Between a robot's upper arm and its rolling forearm sits the elbow housing, yours to design. Datum: the elbow axis at mid-width, z toward the forearm, millimetres.

It swings in a fork 88 wide whose floor is 89 from the axis. A reducer output meets it at y −33: body 70, spigot 18, eight M5 on 32, a 5 dowel on 46. At y 41 a hollow stub has a 48 pilot and six M3 on 55; leads 11.5 thick come in there.

The roll axis is at x 19. Its hollow reducer, 70 across, seats at z 73: pilot 32, six M3 on 40, a 3 dowel. The 80 mm forearm root begins at z 101. A motor, 40 square and 96 long, drives that reducer by belt. It faces forward at x −19, y 7, z 42, on a 4 mm plate, and must be removable from behind.

Peak torques are 74 N m at the elbow and 23 in roll. Dusty rooms; 200 a year.

The motor and its belt have to be fitted through the back, so the housing is a tube that is open at the rear and closed toward the forearm by a bulkhead. I sand cast it in A356 round one core, held by a print at the rear, and mill it from four sides. In each of the other two I ream a 3 mm hole, 2.5 deep, for a pin of the gauge that sets a joint to zero.

It is 84 mm wide, 2 mm clear of each cheek. The output web is 8 mm thick, with the screw heads sunk 4 to keep them out of the leads' way. Eight M5 screws at 6.5 kN hold 8 × 6,500 × 0.15 × 0.016 = 125 N m by friction, against a 74 N m peak. Their heads span 40.5 mm and are reached through the 48 mm bore opposite.

The nose ends in an 80 mm circle to match the forearm. Bored 72 for the reducer, it keeps a 4 mm wall there. The bulkhead is 7 mm thick. Machined pads take the motor plate at z 46, and the motor's tail sticks out behind the rear face at −42, under a cover.

The part in build123d (millimetres):

```python
"""Elbow."""

import math
from bisect import bisect
from collections import namedtuple
from functools import cache
from itertools import accumulate
from build123d import *

SHOULDER_X, SHOULDER_Z = -15, 375  # axis 2
UPPER = 252  # axis 2 to axis 3
OFFSET, FORE = 19, 276  # axis 4 above axis 3; axis 3 to the wrist centre
TIP = 91  # wrist centre to the flange's face
AXIS2 = Pos(SHOULDER_X, 0, SHOULDER_Z)
AXIS3 = Pos(0, 0, UPPER)
AXIS4 = Pos(OFFSET, 0, 0)
HERE, FLIP = Location(), Rot(180, 0, 0)
NEAR, FAR = Rot(90, 0, 0), Rot(-90, 0, 0)  # belts lie on the near side, the harness on the far side
REAR, FRONT = Rot(0, 90, 0) * Rot(0, 0, 90), Rot(0, -90, 0)  # they look along +x and -x
THIN_WALL = 5
DRAFT = 1.5
STOCK = 2
LEAD = 0.5
PIN_FIT = 0.02
CAST_FILLET = 3
PITCH = {3: 0.5, 4: 0.7, 5: 0.8, 6: 1, 8: 1, 12: 1, 22: 1.5}
TAP_DRILL = {3: 2.5, 4: 3.3, 5: 4.2, 6: 5, 8: 7, 12: 11, 22: 20.5}
CLEAR = {3: 3.4, 4: 4.5, 5: 5.5, 6: 6.6, 8: 8.4, 10: 11}
Dowel = namedtuple("Dowel", "d length sunk")
DOWEL4 = Dowel(4, 10, 5)
Unit = namedtuple("Unit", "flange body depth cap circle screw screws spigot out_circle out_screw shaft pin out_pin pin_circle sink", defaults=[0])
UNIT3 = Unit(90, 70, 25, 13, 81, 4, 8, 18, 32, 5, 14, DOWEL4, Dowel(5, 10, 5), 46)
OUT_SCREWS = 8
Hollow = namedtuple("Hollow", "flange ring step height pilot top_pilot circle screw out_circle out_screw out_screws shaft bore stub collar pin")
UNIT4 = Hollow(70, 52, 14, 28, 32, 30, 40, 3, 62, 3, 8, 20, 17, 24, 7, Dowel(3, 6, 4))
RING_SCREWS = 6
CENTRES = {1: 49.4, 2: 120, 3: 127.5, 4: 39, 5: 84}  # belts of 225, 340, 355, 168 and 258
BELT4_TILT = 10
SMALL_PLATE = 4
SLOT_TRAVEL = 3
PLATE4_SLOT = (-20.5, 26)
PLATE4_PIVOT = (20.5, 26)
CAM_D = 16
CAM_THROW = SLOT_TRAVEL / 2
PLATE_EDGE = {1: 22, 2: 47, 3: 47, 4: 38}
CAM_XS = {1: (40, -40), 2: (0,), 3: (0,), 4: (-22,)}  # where they touch that edge
Stub = namedtuple("Stub", "bearing outer width start pilot bore lip lip_t circle screws")
STUB = Stub(65, 85, 10, 5, 48, 38, 69, 2, 55, 6)  # bearing 6813
STUB_SCREW = 3
SPOT = 1
ZERO_D, ZERO_DEPTH, GAUGE = 3, 2.5, 36
ZEROS = {1: (150, 92, 91.5), 2: (-54, 67, 64.5), 3: (51, 55.5, 55.5), 4: (70, 40, 40), 5: (37.5, 39.5, 38), 6: (49, 32.5, 31)}
SIDE = 58  # the covers of shoulder and upper arm seat this far from the middle
RECESS_PLAY = 3
ELBOW_HALF, ELBOW_REAR, NOSE, NOSE_R = 42, -42, 100, 40
ELBOW_ROWS = [(-32, -66, 6, -66, 22, 3), (-46, -58, 27, -58, 35, 3.4), (-53, -42, 45, -42, 46, 4), (-55, -20, 56, -20, 49, 4), (-56, 5, 59, 5, 50, 4),
              (-55, 30, 59, 30, 49, 3.6), (-50, 54, 59, 54, 47, 3), (-38, 78, 59, 78, 43, 2.3), (-21, NOSE, 59, NOSE, NOSE_R, 2)]
NOSE_ROW = (-29, 90, 59, 90, 41.5, 2.1)  # keeps the casting's wall full round reducer 4
ELBOW_ROOM = (-29.5, 33)  # between the side walls
ELBOW_WEB, ELBOW_SINK, BULKHEAD, BULKHEAD_T, MOTOR4_Z = 8, (9, 4), 73, 7, 42
ELBOW_EARTH = (33, -19)
ELBOW_SCREWS = [(x, y) for x in (-29, 21) for y in (-37, 37)]


def polar(r, angle):
    return r * math.cos(math.radians(angle)), r * math.sin(math.radians(angle))


def up(place, z):
    """A place, or each of a list of places, moved along its own z."""
    return [p * Pos(0, 0, z) for p in place] if isinstance(place, list) else place * Pos(0, 0, z)


def spots(place, points):
    return [place * Pos(x, y, 0) for x, y in points]


def ring(place, circle, count, start=None):
    start = 180 / count if start is None else start
    return spots(place, [polar(circle / 2, start + 360 * k / count) for k in range(count)])


def ring_pin(seat, unit):
    return ring(seat, unit.circle, 1, 0)


def output_pin(out, unit):
    return ring(out, unit.out_circle if isinstance(unit, Hollow) else unit.pin_circle, 1, 0)


def cam_holes(n):
    """The screws of a plate's tension cams, from the motor's axis."""
    return [(x - CAM_THROW, PLATE_EDGE[n] + CAM_D / 2) for x in CAM_XS[n]]


SEAT4 = AXIS4 * Pos(0, 0, BULKHEAD)
MOTOR4 = AXIS4 * Rot(0, 0, -BELT4_TILT) * Pos(-CENTRES[4], 0, MOTOR4_Z) * Rot(0, 0, -90)
OUT3 = up(NEAR, SIDE - UNIT3.depth)
STUB3 = up(FAR, ELBOW_HALF - SPOT)
ELBOW_PADS = [p * FLIP for p in spots(up(MOTOR4, SMALL_PLATE), [PLATE4_SLOT, PLATE4_PIVOT, *cam_holes(4)])] + [Pos(*ELBOW_EARTH, MOTOR4_Z + SMALL_PLATE) * FLIP]
ELBOW_COVER_HOLES = spots(Pos(0, 0, ELBOW_REAR) * FLIP, ELBOW_SCREWS)


def zero_pair(n, facing, along, first=HERE, second=HERE):
    """A joint's two zero holes, each from its own link's frame; their mouths lie 1 mm off the skin."""
    start, *radii = ZEROS[n]
    return [frame * Pos(Vector(along) * (start + shift)) * up(facing, r + 1)
            for frame, shift, r in zip((first, second), (0, -GAUGE if n in (3, 5) else GAUGE), radii)]


ZERO_PAIRS = [zero_pair(1, FAR, (0, 0, 1)), zero_pair(2, FRONT, (0, 1, 0), AXIS2), zero_pair(3, FRONT, (0, 1, 0), AXIS3),
              zero_pair(4, REAR, (0, 0, 1), AXIS4, Pos(0, 0, -FORE)), zero_pair(5, REAR, (0, 1, 0)), zero_pair(6, REAR, (0, 0, 1), HERE, Pos(0, 0, -TIP))]
LINKS = ["base", "shoulder", "upper arm", "elbow", "forearm", "wrist", "flange"]
ZERO_HOLES = {link: [pair[1] for pair in ZERO_PAIRS[:k][-1:]] + [pair[0] for pair in ZERO_PAIRS[k:k + 1]] for k, link in enumerate(LINKS)}


def turned(profile):
    """The solid that a list of (radius, z) sweeps about z. A third number rounds that corner."""
    face = Face(Wire.make_polygon([(r, 0, z) for r, z, *_ in profile]))
    for r, z, radius in (corner for corner in profile if len(corner) > 2):
        face = face.fillet_2d(radius, face.vertices().sort_by_distance((r, 0, z))[:1])
    return Solid.revolve(face, 360, Axis.Z)


def block(x=(-500, 500), y=(-500, 500), z=(-500, 900)):
    return Solid.make_box(x[1] - x[0], y[1] - y[0], z[1] - z[0], Plane((x[0], y[0], z[0])))


def cut(places, tool):
    add([tool.moved(p) for p in (places if isinstance(places, list) else [places])], mode=Mode.SUBTRACT)


def bore(places, d, depth, lead=LEAD, above=0.0):
    """A flat-bottomed bore with a lead-in; each place is a mouth, with z pointing out."""
    mouth = [(d / 2, -lead), (d / 2 + lead, 0), (0, 0)] if lead else [(d / 2, above), (0, above)]
    cut(places, turned([(0, -depth), (d / 2, -depth), *mouth]))


def drill_depth(size, depth):
    return depth + 3 * PITCH[size]


def tap(places, size, depth):
    r, deep = TAP_DRILL[size] / 2, drill_depth(size, depth)
    cut(places, turned([(0, -deep - 0.36 * r), (r, -deep), (r, -depth), (size / 2, -depth), (size / 2, 0), (0, 0)]))


def drill(places, d, depth):
    cut(places, turned([(0, -depth - 0.18 * d), (d / 2, -depth), (d / 2, 0), (0, 0)]))


def pin_holes(places, pin):
    """Reamed to hold a dowel."""
    drill(places, pin.d - PIN_FIT, pin.sunk + 0.5)


def zero_holes(link):
    drill(ZERO_HOLES[link], ZERO_D, ZERO_DEPTH + 1)


def section(x0, z0, x1, z1, w, n):
    """A rounded outline on a chord, w to each side. n: 2 an ellipse, 4 full. Both halves lean in by the draft."""
    a, b = Vector(x0, 0, z0), Vector(x1, 0, z1)
    mid, half, along = (a + b) / 2, (b - a).length / 2, (b - a).normalized()
    lean = w * math.tan(math.radians(DRAFT)) * min(2 * (n - 2), 1)
    turns = [k * math.pi / 400 for k in range(401)]
    rise = [math.sin(t) ** (2 / n) if 0 < k < 400 else 0 for k, t in enumerate(turns)]
    fine = [mid + along * (half - lean * r) * math.copysign(abs(math.cos(t)) ** (2 / n), math.cos(t)) + Vector(0, w * r, 0) for t, r in zip(turns, rise)]
    run = [0, *accumulate((q - p).length for p, q in zip(fine, fine[1:]))]
    marks = [(bisect(run, s := run[-1] * k / 12) - 1, s) for k in range(1, 12)]
    points = [fine[0], *(fine[i] + (fine[i + 1] - fine[i]) * ((s - run[i]) / (run[i + 1] - run[i])) for i, s in marks), fine[-1]]
    ways = [(Vector(0, way * w, 0) - along * lean).normalized() * (run[-1] / 12) for way in (1, -1)]
    far = Edge.make_spline(points, ways, parameters=list(range(13)), scale=False)
    return Wire([far, far.mirror(Plane.XZ)])


def inside(row, wall):
    x0, z0, x1, z1, w, n = row
    t = wall / math.hypot(x1 - x0, z1 - z0)
    return x0 + (x1 - x0) * t, z0 + (z1 - z0) * t, x1 - (x1 - x0) * t, z1 - (z1 - z0) * t, w - wall, n


def flow(rows):
    return Solid.make_loft([section(*row) for row in rows])


def output_seat(out, unit, half, web, stub_seat, stub, sink=None):
    """Where a link lies between two cheeks: the reducer's output on one side, the hollow stub on the other."""
    inner = up(out, -web) * FLIP
    bore(out, unit.body + RECESS_PLAY, 0, 0, half)
    bore(out, unit.spigot, web + 3)
    drill(ring(out, unit.out_circle, OUT_SCREWS), CLEAR[unit.out_screw], web + 2)
    pin_holes(output_pin(out, unit), unit.out_pin)
    if sink:
        bore(ring(inner, unit.out_circle, OUT_SCREWS), *sink, 0)
    else:
        bore(inner, stub.pilot - 1, 0, 0, 4)
    bore(stub_seat, stub.lip + 1, 0, 0, SPOT + 1)
    bore(stub_seat, stub.pilot, 10)
    tap(ring(stub_seat, stub.circle, stub.screws), STUB_SCREW, 10)


@cache
def elbow_skin():
    return flow([*ELBOW_ROWS[:-1], NOSE_ROW, ELBOW_ROWS[-1]]) & block(y=(-ELBOW_HALF, ELBOW_HALF))


def elbow_room():
    """Open at the rear, where it runs on as a core print."""
    rows = [inside(row, THIN_WALL) for row in ELBOW_ROWS[2:]]
    x0, z0, x1, z1, w, n = rows[0]
    with BuildPart() as room:
        add(flow([(x0 + 2, z0 - 24, x1 - 2, z1 - 24, w, n), *rows]) & block(y=ELBOW_ROOM, z=(-100, BULKHEAD - BULKHEAD_T - SPOT)))
        fillet([e for e in room.edges() if abs(e.center().Y) > 1 and e.center().Z > ELBOW_REAR], CAST_FILLET)
        cut(OUT3, turned([(0, -ELBOW_WEB), (UNIT3.body / 2 + 2, -ELBOW_WEB), (UNIT3.body / 2 + 6, -3), (0, -3)]))
        for pad in ELBOW_PADS:
            y = pad.position.Y
            add(block((pad.position.X - 5, pad.position.X + 5), sorted((y, 2 * y)), (pad.position.Z + STOCK, BULKHEAD)), mode=Mode.SUBTRACT)
        cut(ELBOW_PADS, turned([(0, STOCK), (4, STOCK), (4.3, -BULKHEAD), (0, -BULKHEAD)]))
    return room.part.solid()


with BuildPart() as elbow:
    add(elbow_skin() & block(z=(ELBOW_REAR, NOSE + 1)))
    add(elbow_room(), mode=Mode.SUBTRACT)
    output_seat(OUT3, UNIT3, 11, ELBOW_WEB, STUB3, STUB, ELBOW_SINK)
    bore(AXIS4 * Pos(0, 0, NOSE), UNIT4.flange + 2, NOSE - BULKHEAD)
    bore(SEAT4, UNIT4.pilot, BULKHEAD_T + 2)
    drill(ring(SEAT4, UNIT4.circle, RING_SCREWS), CLEAR[UNIT4.screw], BULKHEAD_T + 1)
    pin_holes(ring_pin(SEAT4, UNIT4), UNIT4.pin)
    bore(up(SEAT4, -BULKHEAD_T) * FLIP, UNIT4.circle + 7, 0, 0, 3)
    bore(ELBOW_PADS, 10, 0, 0, STOCK + 1)
    tap(ELBOW_PADS, 4, 9)
    tap(ELBOW_COVER_HOLES, 3, 7)
    zero_holes("elbow")

result = elbow.part
```
